- First-stage wheel in the gear case that rolls a robot's forearm. It takes the motor pinion's torque to an intermediate shaft.
- Mating pinion: module 2, 22 teeth, 20° pressure angle, unshifted. Centre distance 88 mm. Its teeth lie 6 to 32 mm from the case floor, which is the datum.
- Shaft: 30 mm seat with an 8 × 7 × 18 mm parallel key, and a shoulder 28 mm from the floor. The wheel must not touch the floor.
- Torque: 54 Nm continuous, 133 Nm at peak, in both directions, at up to 670 rpm.
- Runs in oil. Teeth can't be ground after heat treatment, so the mesh needs about 0.2 mm of backlash.
- 400 a year.

An 88 mm centre distance with a 22-tooth pinion of module 2 leaves 66 teeth, a 3:1 step. The wheel is 22 mm wide and lies against the shaft's shoulder, which keeps it 6 mm off the floor and wholly within the pinion's teeth.

The peak of 133 Nm puts 2.0 kN on the pitch circle. That is about 700 MPa of flank pressure and 110 MPa at the tooth root. The flank pressure asks for a hard surface, so the wheel is 16MnCr5: turned, hobbed, broached for the key and case-hardened. Each tooth is cut 0.1 mm thin, and with a pinion cut alike the mesh has 0.2 mm for distortion.

The bore is ground after hardening, 0.05 mm under the seat, so the wheel is pressed on and can't rock on its key when the torque reverses. The body is a plain disc, which is simple to turn.

CAD program (build123d, mm):

```python
"""Wheel A; origin on its face toward the case floor, 6 mm from the floor, z away from the floor."""

import math
from dataclasses import dataclass
from build123d import *

KEYS = {19: (6, 2.8), 22: (6, 2.8), 24: (8, 3.3), 30: (8, 3.3), 35: (10, 3.3)}  # DIN 6885 by shaft: width, depth in the hub
LEAD = 1  # lead-in chamfer of bores and spigots
DRIVE_FIT = 0.05
FAST_PLAY, LAST_PLAY = 0.05, 0.025
CUT = Mode.SUBTRACT


@dataclass(frozen=True)
class Gear:
    module: float
    teeth: int
    backlash: float = 0.08
    shift: float = 0

    @property
    def pitch(self):
        return self.module * self.teeth / 2

    @property
    def tip(self):
        return self.pitch + self.module * (1 + self.shift)


def wrist_gear(module, teeth, play=FAST_PLAY, shift=0):
    return Gear(module, teeth, round(play * module, 3), shift)


def polar(r, angle, centre=(0, 0)):
    return centre[0] + r * math.cos(math.radians(angle)), centre[1] + r * math.sin(math.radians(angle))


def chamfered(profile):
    """A profile of (r, h) or (r, h, chamfer) corners as plain points."""
    points = []
    for before, corner, after in zip(profile[-1:] + profile[:-1], profile, profile[1:] + profile[:1]):
        here = Vector(corner[:2])
        ends = [here + (Vector(p[:2]) - here).normalized() * corner[2] for p in (before, after)] if len(corner) > 2 else [here]
        points += [(p.X, p.Y) for p in ends]
    return points


def polygon(corners):
    """A face from (x, y) or (x, y, radius) corners."""
    face = Face(Wire.make_polygon([corner[:2] for corner in corners]))
    for corner in corners:
        if len(corner) > 2:
            face = face.fillet_2d(corner[2], [face.vertices().sort_by_distance(corner[:2])[0]])
    return face


def revolved(plane, corners, mode=Mode.ADD):
    """Revolves (r, h) or (r, h, radius) corners about the plane's normal."""
    section = Plane(plane.origin, plane.x_dir, -plane.y_dir) * polygon(corners)
    revolve(section, Axis(plane.origin, plane.z_dir), mode=mode)


def turned(profile, plane=Plane.XY, mode=Mode.ADD):
    """Revolves (r, h) or (r, h, chamfer) corners about the plane's normal."""
    revolved(plane, chamfered(profile), mode)


def prism(plane, face, start, end, mode=Mode.ADD):
    extrude(plane.offset(start) * face, end - start, dir=plane.z_dir, mode=mode)


def block(x0, x1, y0, y1, z0, z1, mode=Mode.ADD):
    with Locations(((x0 + x1) / 2, (y0 + y1) / 2, (z0 + z1) / 2)):
        Box(abs(x1 - x0), abs(y1 - y0), abs(z1 - z0), mode=mode)


def toothed(gear):
    """The outline of a 20 degree involute gear with hobbed roots; a tooth stands on +x."""
    m, r, angle = gear.module, gear.pitch, math.radians(20)
    base, corner = r * math.cos(angle), 0.25 * m
    half = (math.pi * m / 2 - gear.backlash) / 2 + gear.shift * m * math.tan(angle)
    involute = lambda a: math.tan(a) - a
    depth = (1.25 - gear.shift) * m - corner
    across = half + depth * math.tan(angle) + corner / math.cos(angle)
    root = []
    for slope in (math.pi / 2, 0.6, angle):
        slide, reach = depth / math.tan(slope), depth / math.sin(slope) + corner
        x, y = r - reach * math.sin(slope), -reach * math.cos(slope)
        root.append((math.hypot(x, y), math.degrees((across + slide) / r + math.atan2(y, x))))
    radii = ((root[-1][0] + gear.tip) / 2, gear.tip)
    flank = [root[-1], *((q, math.degrees(half / r + involute(angle) - involute(math.acos(base / q)))) for q in radii)]
    edges, step = [], 360 / gear.teeth
    for k in range(gear.teeth):
        spot = lambda p, side, turn=k * step: polar(p[0], turn + side * p[1])
        arcs = ([spot(p, -1) for p in root], [spot(p, -1) for p in flank], [spot(flank[2], side) for side in (-1, 0, 1)],
                [spot(p, 1) for p in flank[::-1]], [spot(p, 1) for p in root[::-1]],
                [spot(root[0], 1), polar(root[0][0], (k + 0.5) * step), spot(root[0], -1, (k + 1) * step)])
        edges += [Edge.make_three_point_arc(*arc) for arc in arcs]
    return Face(Wire(edges))


def hobbed(gear, start, end):
    """Cuts the tooth gaps of a turned blank between two heights."""
    prism(Plane.XY, Face(Wire.make_circle(gear.tip + 2), [toothed(gear).outer_wire()]), start, end, CUT)


def keyway(shaft, start, end, mode=CUT):
    """A DIN 6885 keyway on +x of a hub, or the key that fills it."""
    width, depth = KEYS[shaft]
    block(0, shaft / 2 + depth - 0.3 * (mode != CUT), -width / 2, width / 2, start, end, mode)


def make_keyed_gear(gear, profile, shaft, face):
    """A spur gear on a keyed bore, with its teeth between the two heights of face."""
    with BuildPart() as wheel:
        turned(profile)
        hobbed(gear, *face)
        keyway(shaft, min(p[1] for p in profile), max(p[1] for p in profile))
    return wheel.part


PINION_4, WHEEL_A, PINION_A, WHEEL_B, PINION_B, TUBE_GEAR = (wrist_gear(*size) for size in ((2, 22), (2, 66), (2.5, 17), (2.5, 68), (3, 17, LAST_PLAY), (3, 80, LAST_PLAY)))
WHEEL_SEAT = 30
WHEEL_A_FACE = (6, 28)


def wheel_profile(gear, width):
    r = (WHEEL_SEAT - DRIVE_FIT) / 2
    return (r, 0, LEAD), (gear.tip, 0), (gear.tip, width), (r, width, LEAD)


gear = WHEEL_A
face = WHEEL_A_FACE

width = face[1] - face[0]

result = make_keyed_gear(gear, wheel_profile(gear, width), WHEEL_SEAT, (0, width))
```
